- Guides the pull rod of a spring balancer where it leaves its iron can.
- Rod: 25 mm, hard-chromed, stroke 119 mm, up to 0.35 m/s.
- Datum: the can's end face. The can has a 32 mm bore, 75 mm deep, and the bush is to be held by its fit.
- Outside the face, an eye on the rod comes as close as 21 mm at work.
- Before the balancer is pinned to the robot, the spring draws this eye's flat end, 28 x 36 mm, against the bush with 2.3 kN.
- A rod wiper, 25 x 32 x 5, keeps cardboard dust out.
- It must be greased in service through an M6 nipple.
- 300 a year.

Dust, grease and a chromed rod suit phosphor bronze, turned from bar.

The shank is 32.08 mm for a press fit in the can and 72 mm long. With 2 mm more inside the flange, the rod is guided over 74 mm, about three times its diameter. Pressing closes the bore, so it is turned to 25.14 mm and should end near 25.06 mm.

The flange, 50 mm across, stands 19 mm out and leaves the eye 2 mm at work. It also serves as the stop for the unpinned spring. About 210 mm² of the eye's end bears on it, so 2.3 kN gives 11 N/mm².

Within the flange, the wiper sits at the mouth. Behind it is a grease chamber, 29 mm across and 12 mm long, with the nipple's thread leading into it from the side.

CAD program (FreeCAD, mm):

```python
"""Guide bush, with z along the rod and out of the can. The can's end face lies at z = 235: the shank is below it, the flange above."""

import FreeCAD as App
import Part
from FreeCAD import Vector

TIGHT = 0.08
CAN_FRONT = 235
GUIDE_FROM = 160
GUIDE_END, WIPER, NIPPLE_AT = CAN_FRONT + 19, (25, 32, 5), (0, -25, CAN_FRONT + 6.5)  # a grease chamber lies behind the wiper

start = GUIDE_FROM + 3
shank = (32 + TIGHT) / 2
flange = 50 / 2
bore, bore_end = (25.06 + TIGHT) / 2, CAN_FRONT + 2  # pressing closes the bore
chamber, chamber_end = 29 / 2, GUIDE_END - WIPER[2]
seat = WIPER[1] / 2
edge = 0.5

# The (radius, z) outline, with a lead-in chamfer on every outside corner
half_section = [
    (shank - edge, start), (shank, start + edge),
    (shank, CAN_FRONT),
    (flange - edge, CAN_FRONT), (flange, CAN_FRONT + edge),
    (flange, GUIDE_END - edge), (flange - edge, GUIDE_END),
    (seat + edge, GUIDE_END), (seat, GUIDE_END - edge),
    (seat, chamber_end),
    (chamber + edge, chamber_end), (chamber, chamber_end - edge),
    (chamber, bore_end),
    (bore + edge, bore_end), (bore, bore_end - edge),
    (bore, start + edge), (bore + edge, start),
]
points = [Vector(r, 0, z) for r, z in half_section]
outline = Part.Face(Part.makePolygon(points + points[:1]))
body = outline.revolve(Vector(0, 0, 0), Vector(0, 0, 1), 360)

# M6 hole for the grease nipple, through into the chamber
hole = Part.makeCylinder(6 / 2, 11, Vector(*NIPPLE_AT), Vector(0, 1, 0))

result = body.cut(hole)
Part.show(result)
```
